- The part carries the rotor of a small drone motor in two ball bearings and clamps the propellers on top.
- Heights are measured upward from the lower face of the lower bearing.
- Bearings: bore 3 mm, inner rings 4.5 mm outside, at 0 to 3 and 9.5 to 12.5 mm.
- Under the lower bearing: a 0.3 mm shim and a DIN 6799 clip, size 2.3, 0.6 mm thick.
- Aluminium bell: bore 5.2 mm, from 15 to 17 mm, pressed on.
- Propeller hubs: from 17 to 24.2 mm, centred on a plain 5 mm diameter up to at least 23 mm.
- Nut: M5 × 0.8, from 24.2 to 29.2 mm. Its cap leaves about 0.7 mm above the nut.
- Loads: 4 N of thrust upward, up to 21,500 rpm. Tightening the nut must not shift the bell.
- Dry outdoor use; 80,000 a year.

Bearing seats and bell seat must lie in one line, and the bearing seat must not wear. Stainless 420 can be hardened and doesn't need plating. I turn the shaft in one piece, harden the 3 mm journal, then grind journal and press seat in line.

- A 7 mm collar, 1 mm thick, sits under the bell. The nut clamps hubs and bell against it; without it, tightening would draw the shaft up through the press fit.
- Below the collar a 4.2 mm nose stands on the upper bearing's inner ring alone, which is 4.5 mm across.
- The press seat is 5.24 mm, 0.04 over the bell's bore.
- The clip's groove is 2.3 mm across. Thrust gives 4 / 4.15 mm² = 1 MPa there.
- The M5 thread starts at 23.2 mm, so the hubs centre on plain metal below it.
- A 2.5 mm bore from the top takes about 0.5 g off each rotor.

The model, in CadQuery:

```python
"""Motor shaft. Journal, collar, press seat and M5 end in one"""

import math
import cadquery as cq

BASE_TOP = 12.5
ROTOR_BEARING = (3, 8, 3)           # MR83
BELL_TOP = 17
BELL_ROOF = 15
BELL_BORE = 5.2
SHAFT_END = -1.8
SHAFT_TOP = 29.6
SHAFT_COLLAR = 7
COLLAR_Z = 14
SHAFT_NOSE = 4.2
PROP_SHAFT = 5
SHAFT_PRESS = 0.04
SHAFT_HOLLOW = 2.5
SHIM = 0.3
CLIP_GROOVE = 2.3
CLIP_WIDTH = 0.65


def section(points):
    """Half the section of a round piece, from (radius, z) points."""
    return cq.Workplane("XZ").polyline(points).close()


journal, seat, top, groove = ROTOR_BEARING[0] / 2, (BELL_BORE + SHAFT_PRESS) / 2, PROP_SHAFT / 2, -SHIM - CLIP_WIDTH
shaft = section([
    (0, SHAFT_END), (journal - 0.3, SHAFT_END), (journal, SHAFT_END + 0.3), (journal, groove), (CLIP_GROOVE / 2, groove),
    (CLIP_GROOVE / 2, -SHIM), (journal, -SHIM), (journal, BASE_TOP), (SHAFT_NOSE / 2, BASE_TOP), (SHAFT_NOSE / 2, COLLAR_Z),
    (SHAFT_COLLAR / 2, COLLAR_Z), (SHAFT_COLLAR / 2, BELL_ROOF), (seat, BELL_ROOF), (seat, BELL_TOP - 0.5),
    (top, BELL_TOP - 0.1), (top, SHAFT_TOP - 0.5), (top - 0.5, SHAFT_TOP), (SHAFT_HOLLOW / 2, SHAFT_TOP),
    (SHAFT_HOLLOW / 2, BELL_ROOF + 1), (0, BELL_ROOF + 1 - SHAFT_HOLLOW / 2 / math.tan(math.radians(59))),
]).revolve(360, (0, 0, 0), (0, 1, 0))

result = shaft
```
